One of two sliding jaws of an air gripper; it carries a finger. Origin: gripper's centre at the housing's lower face, jaw closed; X outwards, Z up; mm.

- Guide, to x 21 with a 0.3 lead-in: channel 14 wide; ribs z 7.53–11.97, 8.9 apart, corner radius 0.5 below them; above, 14.4 wide to z 15.7.
- Drive: T-hook on a 45° slope through (4, 6), rising outwards; 5.7 wide, 2.2 thick; neck 3 wide, 2.3 long; then a body 8 wide. It descends 4 to open the jaw by 4.
- Drive screw: head 5.5 across at x 0, z 7.5–10.5.
- Cover: z 0–1.5, to x 6.5; the jaw passes over it.
- Finger: two M3 screws 7 apart, 5 h6 sleeves 3 long; its face lies at z -0.2.
- Trip dog: M3, outer end, z 12.
- Load: 64 N outwards, 20 below the finger face.
- Greased, dry; 2,000 yearly.

The finger load tilts the jaw, so guided length matters most. The jaw runs from x 2.5 to 21, and 13.6 mm of its flanks stays on the ribs when it is open.

Its I-section is 13.94 mm wide with an 8.5 mm web. The sliding faces need hardness, so it is milled from 16MnCr5, case hardened, and ground where it slides and where the finger sits. The 0.6 mm chamfer on the lower flanks clears the guide's corner radius of 0.5 mm: with the jaw against wall and rib, the edges of a 0.3 mm chamfer would foul the radius by 0.04 mm, and the jaw would ride there instead of on its ground faces.

The sloping T-slot is 6 x 2.3 mm behind lips 2 mm thick. It leaves the hook 0.1 mm of play, so the slot can stay as hardened. Its mouth flares to lead the hook in. Above the lips the middle is cut away for the drive's body, and two cheeks still run on the ribs.

A step up to z 1.7 passes 0.2 mm over the cover. The finger threads lie beyond it, at x 10.5 and 17.5, with sleeve seats 1.6 mm deep, about half a sleeve.

The model, in FreeCAD:

```python
"""Jaw. The right jaw, closed: x = 0 is the gripper's middle and z = 0 the housing's jaw face."""

import math
import FreeCAD as App
import Part
from FreeCAD import Vector

LENGTH, WIDTH = 42, 27
DRILL_POINT = 140
M3 = (3, 0.5, 2.5)
SLOPE = 45  # of the hooks
HOOK_PLAY = 0.1  # the T-slots stay as hardened; in a grip each hook bears on one side of its play
GUIDE_PLAY = 0.06  # anodising takes 0.025 of it, and each jaw is ground to its housing
GUIDE_W, WEB_W, JAW_TOP = 14, 8.5, 15.5
GROOVE_Z = (7.5, 12)
JAW_PROUD = 0.2
GUIDE_CLEAR = 0.2  # at the faces that don't bear
JAW_INNER = 2.5  # the closed jaw's inner end, from the middle: it clears the piston screw's head
JAW_W = GUIDE_W - GUIDE_PLAY
RIB_GAP = WEB_W + 2 * GUIDE_CLEAR
JAW_CHAMFER, FLANK_CHAMFER = 0.2, 0.6  # the lower flanks' edges clear a cutter's radius of 0.5 where rib and wall meet
RAMP_L, RAMP_ANGLE = 0.6, 30  # lead-in round the inner end, which rides up on the grease
COVER_L = 13
COVER_T = 1.5
STEP_X, STEP_Z = COVER_L / 2 + 0.5, COVER_T + GUIDE_CLEAR  # the jaw's step, which passes over the cover
FINGER_PITCH, FINGER_TAP, FINGER_DRILL = 7, 7, 8.5
FINGER_X = [(STEP_X + LENGTH / 2 + side * FINGER_PITCH) / 2 for side in (-1, 1)]
SLEEVE_D, SLEEVE_SEAT = 5, 1.6
DOG_Z = 12
SENSING_TAP, SENSING_DRILL, SENSING_MOUTH = 6.5, 7.5, 3.4
WEDGE_Z = 6  # its tip, with the jaws closed
HEAD_TIP = 8
SLOT_W, SLOT_T, SLOT_NECK, LIP_T = 6, 2.3, 3.3, 2
SLOT_LEAD = (3, 0.5)
COS = math.cos(math.radians(SLOPE))
RAMP_RISE = RAMP_L * math.tan(math.radians(RAMP_ANGLE))
SLOT_FLOOR = App.Placement(Vector(HEAD_TIP / 2, 0, WEDGE_Z), App.Rotation(Vector(0, 1, 0), -SLOPE)) * App.Placement(
    Vector(0, 0, -HOOK_PLAY / 2), App.Rotation()
)
SLOT_MOUTH = (JAW_INNER - SLOT_FLOOR.Base.x) / COS  # where the slot's floor begins, along its plane


def pair(pitch, y=0):
    """Two points, evenly to the left and right of the middle."""
    return [(-pitch / 2, y), (pitch / 2, y)]


def closed_wire(points):
    """A closed polygon through the points."""
    return Part.makePolygon(points + points[:1])


def jaw_outline(inset=0):
    """The jaw's I-section as (y, z), smaller all round by inset."""
    side, web, low, high = JAW_W / 2 - inset, WEB_W / 2 - inset, GROOVE_Z[0] - inset, GROOVE_Z[1] + inset
    half = [(side, inset - JAW_PROUD), (side, low), (web, low), (web, high), (side, high), (side, JAW_TOP - inset)]
    return half + [(-y, z) for y, z in reversed(half)]


def point_length(d):
    """How far a drill's point reaches past its full diameter."""
    return d / 2 / math.tan(math.radians(DRILL_POINT / 2))


def blind_hole(d, depth, drill_d, drill_depth, mouth=0):
    """A tapped or reamed hole down from z = 0, with its drilling, drill point and countersunk mouth."""
    top = [(mouth / 2, 0), (d / 2, (d - mouth) / 2)] if mouth else [(d / 2, 0)]
    step = [(d / 2, -depth), (drill_d / 2, -depth)] if d > drill_d else []
    profile = [(0, 0), (0, -drill_depth - point_length(drill_d)), (drill_d / 2, -drill_depth), *step[::-1], *top[::-1]]
    face = Part.Face(closed_wire([Vector(x, 0, z) for x, z in profile]))
    return face.revolve(Vector(0, 0, 0), Vector(0, 0, 1), 360)


def slot_box(width, height, z=0):
    """A box along the sloping slot, from z above its floor."""
    box = Part.makeBox(LENGTH, width, height, Vector(-LENGTH / 2, -width / 2, z))
    return box.transformed(SLOT_FLOOR.toMatrix())


finger_hole = blind_hole(M3[0], FINGER_TAP, M3[2], FINGER_DRILL)
dog_hole = blind_hole(M3[0], SENSING_TAP, M3[2], SENSING_DRILL, SENSING_MOUTH)

# I-section, with a ramp round the inner end and a chamfer round the outer one
sections = []
for x, inset in ((JAW_INNER, RAMP_RISE), (JAW_INNER + RAMP_L, 0), (LENGTH / 2 - JAW_CHAMFER, 0), (LENGTH / 2, JAW_CHAMFER)):
    sections.append(closed_wire([Vector(x, y, z) for y, z in jaw_outline(inset)]))
jaw = Part.makeLoft(sections, True, True)

# Chamfers along the lower flanks and the top
for height, size in ((GROOVE_Z[0], FLANK_CHAMFER), (JAW_TOP, JAW_CHAMFER)):
    for y, z in pair(JAW_W, height):
        corners = [Vector(0, y + size, z), Vector(0, y, z + size), Vector(0, y - size, z), Vector(0, y, z - size)]
        jaw = jaw.cut(Part.Face(closed_wire(corners)).extrude(Vector(LENGTH / 2, 0, 0)))

# Step that passes over the cover
jaw = jaw.cut(Part.makeBox(2 * STEP_X, WIDTH, STEP_Z + JAW_PROUD, Vector(-STEP_X, -WIDTH / 2, -JAW_PROUD)))

# Sloping T-slot with a flared mouth, and room for the wedge between the two cheeks that run on the ribs
jaw = jaw.cut(slot_box(SLOT_W, SLOT_T))
jaw = jaw.cut(slot_box(SLOT_NECK, SLOT_T + LIP_T))
flare = [(SLOT_MOUTH, SLOT_W / 2 + SLOT_LEAD[1]), (SLOT_MOUTH + SLOT_LEAD[0], SLOT_W / 2)]
flare_points = [Vector(x, -y, 0) for x, y in flare] + [Vector(x, y, 0) for x, y in flare[::-1]]
flare_solid = Part.Face(closed_wire(flare_points)).extrude(Vector(0, 0, SLOT_T))
jaw = jaw.cut(flare_solid.transformed(SLOT_FLOOR.toMatrix()))
jaw = jaw.cut(slot_box(RIB_GAP, JAW_TOP, SLOT_T + LIP_T))

# Thread for the trip dog
dog_place = App.Placement(Vector(LENGTH / 2, 0, DOG_Z), App.Rotation(Vector(0, 1, 0), 90))
jaw = jaw.cut(dog_hole.transformed(dog_place.toMatrix()))

# Finger threads with H7 seats for the centring sleeves
sleeve_seat = Part.makeCylinder(SLEEVE_D / 2, SLEEVE_SEAT, Vector(0, 0, -SLEEVE_SEAT))
seat_chamfer = Part.makeCone(
    SLEEVE_D / 2 - JAW_CHAMFER, SLEEVE_D / 2 + JAW_CHAMFER, 2 * JAW_CHAMFER, Vector(0, 0, -2 * JAW_CHAMFER)
)
for x in FINGER_X:
    finger_place = App.Placement(Vector(x, 0, -JAW_PROUD), App.Rotation(Vector(1, 0, 0), 180))
    for tool in (finger_hole, sleeve_seat, seat_chamfer):
        jaw = jaw.cut(tool.transformed(finger_place.toMatrix()))

result = jaw.removeSplitter()
Part.show(result)
```
